An exoskeleton's left hip carries a muscle-signal board and a clamp hinge that need a cover, which also holds the wearer's keys. Positions are from the hinge's centre, whose axis runs fore and aft.

- M3 threads to hold it: two posts ending 52 mm up, 19.5 mm ahead and 21 mm behind, 3.5 mm outward; two spacers at hinge height, ending 35.6 mm inward, 19.5 mm ahead and 12.5 mm behind.
- Board: 56 mm square, 24 mm inward, its middle 3.5 mm ahead and 10 mm up.
- A frame tube, 20 mm thick with its top 29 mm up, starts 34 mm behind and 18 mm inward and runs rearward and 40° inward. Screw heads stand 2.75 mm out of both its sides. The cover goes on from above.
- The hinge reaches 32 mm ahead with its screw's head, 27 mm behind, 8 mm outward, 19 mm up and 17 mm down.
- A 6 mm key must reach the hinge screw from the front.
- On top: a 54 × 30 mm key panel with a tail.
- Two 1.5 mm electrode leads need a holder in front, from which they lift out.
- The raised thigh's cover comes to about 25 mm below the hinge, 45 mm ahead. Fingers need room there. Beyond 100° of lift, the thigh's drive only pushes it down.
- 100 a year.

It goes over everything from above, so the block is a hood, open underneath. I print it in PA12 and paint it. In a mould, the holes in the front and inner walls would need slides, and the in-turned lower edge a collapsible core, for 100 pieces.

The hood is 80 mm high with 2 mm walls and narrows a little upwards. Its roof rests on the two posts through 9 mm bosses, each with a rib across the roof, because the wearer presses keys there. Two more screws hold the inner wall to the board's spacers.

The tube slot is 27 mm wide, 3.5 mm more than the tube on each side, and ends 1 mm above it. A 7.5 mm hole in front admits the key, and a 6 mm hole in the roof takes the panel's tail.

The outer lower edge rises by about 15 mm towards the front. Over the fully lifted thigh this still leaves only about 18 mm in front and 15 mm further back, less than the 25 mm that keep a finger from being crushed. Beyond 100° the drive only pushes down, but further back only about 21 mm are left by then, and the wearer's own lift can pinch a finger. The outer lower edge must be cut 12 mm higher, which leaves about 30 mm in front and 27 mm further back. The hinge's lower half then shows, but the roof still covers it, and the key passes under the edge. The hinge itself, which reaches 17 mm down, still leaves only about 12 mm over the fully lifted thigh, so the hood also needs a warning label at this edge before it is used. The hook is a 9 mm round bar, open at the top, so the leads are simply laid in.

The part in FreeCAD (millimetres):

```python
"""Left hip block.

The origin is midway between the hips: x runs to the rear, y to the wearer's right, z up.
The hinge's centre, from which the brief measures, is at (0, -200, 90).
"""

import math
import FreeCAD as App
import Part
from FreeCAD import Vector

HIP_Y = 200  # the hip's fitting hinge, from the middle
HIP_FIT = 90
LEFT, RIGHT = -1, 1
BOARD_T = 1.6
HIP_SEAT = 17
FRAME_W = 20
FRAME_H = 50
FRAME_Z = 94
MOUTH_X = 34
MOUTH_Y = 182
FRAME_ANGLE = 40
FORK_FRONT = -24
AMP_X = -3.5
AMP_PITCH = 32
AMP_GAP = 6
AMP_ROOM = 10
AMP_HOLES = (AMP_X - AMP_PITCH / 2, AMP_X + AMP_PITCH / 2)
HOOD_Z0, HOOD_Z1, HOOD_WALL, HOOD_ROUND = 68, 148, 2, 16
HOOD_Y0 = MOUTH_Y - AMP_GAP - BOARD_T - AMP_ROOM - HOOD_WALL
HOOD_LOW, HOOD_HIGH = (-42, 41, 218), (-38, 35, 214)  # front, rear, outer side
HOOD_RELIEF, HOOD_RELIEF_Y = [(14, HOOD_Z0), (-16, 74), (-43, 84)], 184  # the lower edge rises in front, to give fingers more room over the lifted thigh
BUTTON_AT = (-6, 192)
HOOD_POSTS, HOOD_POST_L = [(-19.5, 203.5), (21, 203.5)], 35  # two metal posts on the hinge carry the block
CLEAR = {3: 3.4, 4: 4.5, 5: 5.5, 6: 6.6}
UP = Vector(0, 0, 1)


def boss(d, z0, z1, x, y):
    return Part.makeCylinder(d / 2, z1 - z0, Vector(x, y, z0))


def block(xs, ys, zs):
    sizes = [abs(b - a) for a, b in (xs, ys, zs)]
    return Part.makeBox(*sizes, Vector(min(xs), min(ys), min(zs)))


def corner_arc(before, corner, after, radius):
    """The arc that rounds a corner between two straight lines."""
    u = (before - corner).normalize()
    v = (after - corner).normalize()
    half = u.getAngle(v) / 2
    reach = radius / math.tan(half)
    middle = corner + (u + v).normalize() * (radius / math.sin(half) - radius)
    return Part.Arc(corner + u * reach, middle, corner + v * reach)


def rounded(start, arcs):
    """Edges from the start through the arcs, with straight lines between them."""
    edges = []
    for arc in arcs:
        edges += [Part.LineSegment(start, arc.StartPoint).toShape(), arc.toShape()]
        start = arc.EndPoint
    return edges


def rim(shape, z):
    """The edges around a flat end at height z."""
    return [e for e in shape.Edges if abs(e.CenterOfMass.z - z) < 0.001]


HOOD_SEAT_Z = HIP_FIT + HIP_SEAT + HOOD_POST_L
HOOK_D, HOOK_Y = 9, 172
HOOK = [(-38, 84), (-46, 78), (-47, 58), (-68, 58), (-68, 78)]  # the front electrodes' leads are laid through it


def hip_block(side):
    def plan(edges, wall, z):
        front, rear, out = edges
        y0, r = HOOD_Y0 + wall, HOOD_ROUND - wall
        corners = [
            Vector(front + wall, side * y0, z),
            Vector(rear - wall, side * y0, z),
            Vector(rear - wall, side * (out - wall), z),
            Vector(front + wall, side * (out - wall), z),
        ]
        radii = [r - 8, r - 8, r, r]
        arcs = [corner_arc(corners[i - 1], corners[i], corners[(i + 1) % 4], radii[i]) for i in range(4)]
        return Part.Wire(rounded(arcs[-1].EndPoint, arcs))

    z0, z1 = HOOD_Z0 + HOOD_WALL, HOOD_Z1 - HOOD_WALL
    room = Part.makeLoft([plan(HOOD_LOW, HOOD_WALL, z0), plan(HOOD_HIGH, HOOD_WALL, z1)], True, False)
    room = room.makeFillet(5, rim(room, z1))
    room = room.makeFillet(2, rim(room, z0))
    floor = min(room.Faces, key=lambda f: f.CenterOfMass.z)
    room = room.fuse(floor.extrude(UP * (-2 * HOOD_WALL))).removeSplitter()
    for x, y in HOOD_POSTS:  # a rib and a boss under the roof for each post
        room = room.cut(block((x - 1, x + 1), (side * HOOD_Y0, side * HOOD_LOW[2]), (HOOD_SEAT_Z + 0.5, HOOD_Z1)))
        room = room.cut(boss(9, HOOD_SEAT_Z, HOOD_Z1, x, side * y))
    room = room.cut(block((HOOD_LOW[0], HOOK[0][0] + 2), (side * HOOD_Y0, side * (HOOK_Y + 12)), (HOOK[0][1] - 12, HOOK[0][1] + 12)))  # backs the hook

    part = Part.makeLoft([plan(HOOD_LOW, 0, HOOD_Z0), plan(HOOD_HIGH, 0, HOOD_Z1)], True, False)
    part = part.makeFillet(7, rim(part, HOOD_Z1))
    part = part.makeFillet(3.5, rim(part, HOOD_Z0))

    bend = [Vector(x, side * HOOK_Y, z) for x, z in HOOK]
    arcs = [corner_arc(a, b, c, 7) for a, b, c in zip(bend, bend[1:], bend[2:])]
    path = Part.Wire(rounded(bend[0], arcs) + [Part.LineSegment(arcs[-1].EndPoint, bend[-1]).toShape()])
    profile = Part.Wire(Part.makeCircle(HOOK_D / 2, bend[0], bend[1] - bend[0]))
    part = part.fuse(path.makePipeShell([profile], True, False)).removeSplitter()
    part = part.cut(room)

    # slides down over the frame
    length, width = 34, FRAME_W + 7
    frame = Part.makeBox(length, width, FRAME_Z + FRAME_H / 2 + 2 - HOOD_Z0, Vector(10 - length / 2, -width / 2, HOOD_Z0 - 1))
    frame.Placement = App.Placement(Vector(MOUTH_X, side * MOUTH_Y, 0), App.Rotation(UP, -side * FRAME_ANGLE))
    part = part.cut(frame)

    part = part.cut(block((AMP_HOLES[0] - 5, AMP_HOLES[1] + 5), (side * (HOOD_Y0 + HOOD_WALL), side * MOUTH_Y), (HOOD_Z0, HOOD_Z0 + 8)))
    for x in AMP_HOLES:
        part = part.cut(Part.makeCylinder(CLEAR[3] / 2, 4, Vector(x, side * (HOOD_Y0 - 1), HIP_FIT), Vector(0, side, 0)))
    for x, y in HOOD_POSTS:
        part = part.cut(boss(CLEAR[3], HOOD_SEAT_Z, HOOD_Z1, x, side * y))

    relief = HOOD_RELIEF + [(HOOD_RELIEF[-1][0], HOOD_Z0 - 1), (HOOD_RELIEF[0][0], HOOD_Z0 - 1)]
    outline = Part.makePolygon([Vector(x, side * HOOD_RELIEF_Y, z) for x, z in relief + relief[:1]])
    part = part.cut(Part.Face(outline).extrude(Vector(0, side * HOOD_LOW[2], 0)))

    part = part.cut(Part.makeCylinder(7.5 / 2, FORK_FRONT - HOOD_LOW[0], Vector(HOOD_LOW[0], side * HIP_Y, HIP_FIT), Vector(1, 0, 0)))  # for the key of the hip's clamp screw
    part = part.cut(boss(16.2 if side == RIGHT else 6, HOOD_Z1 - 5, HOOD_Z1, BUTTON_AT[0], side * BUTTON_AT[1]))  # for the key panel's tail; the right hip's block has a stop button instead
    return part.removeSplitter()


result = hip_block(LEFT)
Part.show(result)
```
